Covers close both sides of a quadcopter's electronics bay, 1,600 a year in all, and must take knocks, let air through and come off without tools once the top plate is lifted. From a datum at the bay's middle on the lower plate, x outward, each cover has two posts, 5 mm across, at (10.2, ±33.5) between plates 25 mm apart; propellers sweep from x 30 outward. Three motor wires come in along the floor near y −25 and three more near y 25, and a 20 mm battery strap has to pass out under the top plate at y 0, whose edge there is near x 15.

Knocks and a grip on bare posts both call for a soft material, so the cover is moulded in TPU with 1.2 mm walls. It is the same fore and aft of its middle, so a half turn fits it to the other side and one tool makes both.

Two sleeves slide down the posts. Their bores are 5.1 mm at the ends and narrow to about 4.8 mm halfway, where they grip; a slit lets them open. The cover is 24.9 mm high, so the plates don't squeeze it.

Arches 5 mm high at floor level admit the wires. A gap 28.5 mm long in the roof, running out to x 19.6, passes the strap beside the plate's edge. The outer face reaches about x 26.4 at its corners, clear of the propellers, and sweeps inward between them. One long slot, four short ones and rows of small holes let air through.

The part in CadQuery (millimetres):

```python
"""Side cover. One cover serves both sides. The motor wires enter by its two arches, the battery strap by the gap in its roof."""

import math
import cadquery as cq

STANDOFF_L = 25
DRAFT = 0.6  # the TPU pieces are moulded
POST_X = 10.2
BAY_HALF = 33.5
SLEEVE_D, SLEEVE_BORE, SLEEVE_SLIT, SLIT_TURN = 8.3, 5.1, 2.6, 35  # bore and slit at the ends; they narrow toward the middle
COVER_WALL, COVER_PLAY, COVER_CORNER, COVER_SWEEP, COVER_EDGE = 1.2, 0.1, 2, 84, 0.8
COVER_H = STANDOFF_L - COVER_PLAY
COVER_X, COVER_WAIST, COVER_HALF, COVER_ROOF_X, COVER_BEVEL = 26.6, 23, 18.6, 19, 2.9
COVER_ARCH = [(-31.2, -1, 0), (-30.4, 2.4, 2), (-27.5, 5, 3), (-23.8, 5, 2), (-19.6, -1, 0)]
STRAP_GAP_X, STRAP_GAP_L = 19.6, 28.5
COVER_SLOTS = [(0, 13.4, 24.6, 4), *[(way * 24.9, z, 7.4, 2.4) for way in (1, -1) for z in (10.4, 16.4)]]  # y, z, length, height
COVER_HOLES = [(0, 21.1, 1.3), (3.6, 21.1, 1.5), (7.5, 21.2, 1.7), (11.9, 21.4, 1.9), (16.4, 21.6, 2.1)]  # y, x, d; in roof and sill


def profile(sheet, corners):
    """Draw a closed outline with straight sides between the corners (x, y, radius)."""
    points, ends = [cq.Vector(x, y) for x, y, _ in corners], []
    for k, (*_, radius) in enumerate(corners):
        here = points[k]
        back, on = (points[k - 1] - here).normalized(), (points[(k + 1) % len(points)] - here).normalized()
        half = back.getAngle(on) / 2
        reach = radius / math.tan(half)
        crown = here + (back + on).normalized() * (radius / math.sin(half) - radius) if radius else None
        ends.append((here + back * reach, crown, here + on * reach))
    sheet = sheet.moveTo(ends[-1][2].x, ends[-1][2].y)
    for k, (start, crown, end) in enumerate(ends):
        assert (start - ends[k - 1][2]).dot(points[k] - points[k - 1]) > 0, f"no room for the radius at {corners[k]}"
        sheet = sheet.lineTo(start.x, start.y)
        if crown is not None:
            sheet = sheet.threePointArc((crown.x, crown.y), (end.x, end.y))
    return sheet.close()


def flipped(corners, x=1, y=1):
    return [(x * u, y * v, radius) for u, v, radius in corners]


COVER_POSTS = [(POST_X, way * BAY_HALF) for way in (1, -1)]


def cover_body():
    """The cover's outer body without its sleeves: two facets and a hollow flank, bevelled above and below."""
    half = [(POST_X, COVER_X + COVER_HALF - POST_X, 0), (COVER_X, COVER_HALF, COVER_CORNER)]
    section = [(0, 0, 0), (COVER_ROOF_X, 0, 0), (COVER_X, COVER_BEVEL, 0), (COVER_X, COVER_H - COVER_BEVEL, 0), (COVER_ROOF_X, COVER_H, 0), (0, COVER_H, 0)]
    outline = [*half, (COVER_WAIST, 0, COVER_SWEEP), *flipped(half[::-1], y=-1)]
    return (
        profile(cq.Workplane("XY"), outline)
        .extrude(COVER_H)
        .intersect(profile(cq.Workplane("XZ"), section).extrude(2 * BAY_HALF, both=True))
        .edges()
        .filter(lambda edge: edge.Center().x > COVER_ROOF_X + COVER_EDGE and abs(edge.Center().z - COVER_H / 2) > COVER_H / 4)
        .fillet(COVER_EDGE)
    )


def cover_room():
    """The room inside a cover, which opens toward the bay."""
    x, facet, end = COVER_X - COVER_WALL, COVER_X + COVER_HALF - COVER_WALL * math.sqrt(2), BAY_HALF - SLEEVE_D / 2
    lean = math.tan(math.radians(2 * DRAFT))
    half = [(POST_X, end, 0), (facet - end, end - SLEEVE_D * lean, 0), (x, facet - x, COVER_CORNER - COVER_WALL)]
    sill, roof = COVER_BEVEL + COVER_WALL, COVER_H - COVER_WALL
    section = [(0, -1, 0), (STRAP_GAP_X, -1, 0), (STRAP_GAP_X, COVER_WALL, 0), (COVER_X, sill, 0), (COVER_X, roof - COVER_BEVEL, 0),
               (COVER_ROOF_X, roof, 0), (0, roof + COVER_ROOF_X * lean, 0)]
    outline = [*half, (COVER_WAIST - COVER_WALL, 0, COVER_SWEEP), *flipped(half[::-1], y=-1)]
    return (
        profile(cq.Workplane("XY"), outline)
        .extrude(COVER_H)
        .intersect(profile(cq.Workplane("XZ"), section).extrude(2 * BAY_HALF, both=True))
    )


def slit_bore(sheet, shrink=0):
    """Draw a bore with its slit toward +x, drawn in by shrink all round."""
    radius, side, end = SLEEVE_BORE / 2 - shrink, SLEEVE_SLIT / 2 - shrink, SLEEVE_D / 2 + COVER_WALL - shrink
    x = math.sqrt(radius**2 - side**2)
    return sheet.moveTo(x, side).threePointArc((-radius, 0), (x, -side)).lineTo(end, -side).lineTo(end, side).close()


def cover_pins(top):
    """What the upper or lower half of a cover leaves open: slit bores for the standoffs, and a row of small holes."""
    end = cq.Workplane("XY", origin=(0, 0, COVER_H if top else 0))
    if top:
        shrink = COVER_H / 2 * math.tan(math.radians(DRAFT))
        bore = slit_bore(slit_bore(end).workplane(offset=-COVER_H / 2), shrink).loft()
    else:
        bore = slit_bore(end).extrude(COVER_H / 2, taper=DRAFT)
    pins = cq.Workplane("XY", origin=(0, 0, COVER_H if top else 0))
    for y, x, d in COVER_HOLES:
        pins = pins.pushPoints(sorted({(x, y), (x, -y)})).circle(d / 2)
    pins = pins.extrude((-1 if top else 1) * (COVER_BEVEL + COVER_WALL))
    for way in (1, -1):
        pins = pins.union(bore.rotate((0, 0, 0), (0, 0, 1), 180 + way * SLIT_TURN).translate((POST_X, way * BAY_HALF, 0)))
    return pins


flare = STRAP_GAP_X * math.tan(math.radians(2 * DRAFT))
gap = [(0, STRAP_GAP_L / 2 + flare, 0), (STRAP_GAP_X, STRAP_GAP_L / 2, 0)]

openings = cq.Workplane("YZ", origin=(POST_X + SLEEVE_D / 2, 0, 0))
openings = profile(profile(openings, COVER_ARCH), flipped(COVER_ARCH, x=-1))
for y, z, length, height in COVER_SLOTS:
    openings = openings.pushPoints([(y, z)]).slot2D(length, height)
openings = openings.extrude(COVER_X)

strap_gap = profile(cq.Workplane("XY", origin=(0, 0, COVER_H)), gap + flipped(gap[::-1], y=-1)).extrude(-COVER_BEVEL)

result = (
    cover_body()
    .cut(cover_room())
    .union(cq.Workplane("XY").pushPoints(COVER_POSTS).circle(SLEEVE_D / 2).extrude(COVER_H))
    .cut(cover_pins(True))
    .cut(cover_pins(False))
    .cut(openings)
    .cut(strap_gap)
)
```
